Close the front end of a drone's hub and hold its range sensor there, looking straight ahead. Take the datum at the hub's centre, midway between its two plates, with the nose toward -y and z up.

The plates' inner faces are at z ±13.5 and their outer faces at ±15. At the front they end at y = -91 and are 100 wide. One 2.2 x 9.5 thread-forming screw comes through each plate at x ±45, y -86.

The sensor weighs 18 g. It has a flange 42 x 19 x 2 and behind it a body 30 x 14, 24 deep. Its middle belongs at x 0, z -0.5. Two 2.2 x 6.5 thread-forming screws go through the flange, 18.5 to the left and 7 below its middle, and the same to the right and above, seen from the front, where +x is to the right.

It lives outdoors, -10 to 50 °C, and gets knocked in rough landings. 150 a year.

A thin wall with posts and a snout, 150 times a year, suits sintered PA12: no mould, and all in one piece. The wall is 1.8 thick and 30 high, so it hides the edges of both plates, with 0.2 mm of play round them. It returns 17 mm along each side.

Two posts, 27 high, fill the space between the plates and merge with the corners. A 1.75 pilot runs through each, so the screws from above and below share one hole.

The sensor's screws would find only 1.8 mm of nylon in the wall. I therefore build a snout of 43 x 21, standing 9 mm out, with blind pilots 7 deep. Its opening is 30.6 x 14.6 for the 30 x 14 body, which leaves 2.3 mm of nylon between opening and pilots.

The model, in build123d:

```python
"""Nose housing."""

import math
from build123d import *

TAPPER_PILOT = 1.75
TAPPER_BOSS = 6
PRINT_PLAY = 0.2
SHEET = 1.52
ARM_Z = 238
CLAMP_H = 13.5
HUB_Y = 91
NOSE_X = 50
PLATE_CORNER = 2
COVER_WALL = 1.8
END_RETURN = 17
END_BOSSES = [(x, -86) for x in (-45, 45)]
SNOUT_W, SNOUT_H, SNOUT_L, SENSOR_Z = 43, 21, 9, ARM_Z - 0.5
SENSOR_BODY = (30, 14, 24)
SENSOR_SCREWS = [(-18.5, -7), (18.5, 7)]


def disc(d, z0, z1, mode=Mode.ADD):
    """A round boss or hole from z0 to z1, at each current location."""
    with Locations((0, 0, (z0 + z1) / 2)):
        Cylinder(d / 2, abs(z1 - z0), mode=mode)


def hole(d, z0, z1):
    disc(d, z0, z1, Mode.SUBTRACT)


def slab(w, l, z0, z1, corner=0, at=(0, 0), mode=Mode.ADD):
    """A block of w by l from z0 to z1, with upright corners rounded."""
    with BuildSketch(Plane.XY.offset(z0)) as plan:
        with Locations(at):
            RectangleRounded(w, l, corner) if corner else Rectangle(w, l)
    extrude(plan.sketch, z1 - z0, mode=mode)


COVER_HALF = CLAMP_H + SHEET  # the wall hides the plates' edges; z counts from midway between the plates
NOSE_FRONT = HUB_Y + PRINT_PLAY + COVER_WALL


def end_cover_shell():
    """A wall round the end of the plates, with two posts that stand between them."""
    with BuildPart() as shell:
        slab(2 * (NOSE_X + NOSE_FRONT - HUB_Y), 2 * NOSE_FRONT, -COVER_HALF, COVER_HALF, PLATE_CORNER)
        slab(2 * (NOSE_X + PRINT_PLAY), 2 * (HUB_Y + PRINT_PLAY), -COVER_HALF, COVER_HALF, 0.5, mode=Mode.SUBTRACT)
        slab(4 * NOSE_X, END_RETURN, -COVER_HALF, COVER_HALF, at=(0, END_RETURN / 2 - NOSE_FRONT), mode=Mode.INTERSECT)
        for x, y in END_BOSSES:
            slab(TAPPER_BOSS + 5, TAPPER_BOSS + 5, -CLAMP_H, CLAMP_H, 2.5, at=(x + math.copysign(1, x), y - 1))
        with Locations(*END_BOSSES):
            hole(TAPPER_PILOT, -CLAMP_H, CLAMP_H)
    return shell.part


face = Plane.XZ.offset(NOSE_FRONT).shift_origin((0, -NOSE_FRONT, SENSOR_Z - ARM_Z))
with BuildPart() as nose:
    add(end_cover_shell())
    with BuildSketch(face):
        RectangleRounded(SNOUT_W, SNOUT_H, 1.5)
    extrude(amount=SNOUT_L)
    with BuildSketch(face):
        Rectangle(SENSOR_BODY[0] + 3 * PRINT_PLAY, SENSOR_BODY[1] + 3 * PRINT_PLAY)
    extrude(amount=SNOUT_L, both=True, mode=Mode.SUBTRACT)
    with Locations(face):
        with Locations(*SENSOR_SCREWS):
            hole(TAPPER_PILOT, SNOUT_L - 7, SNOUT_L)

result = nose.part
```
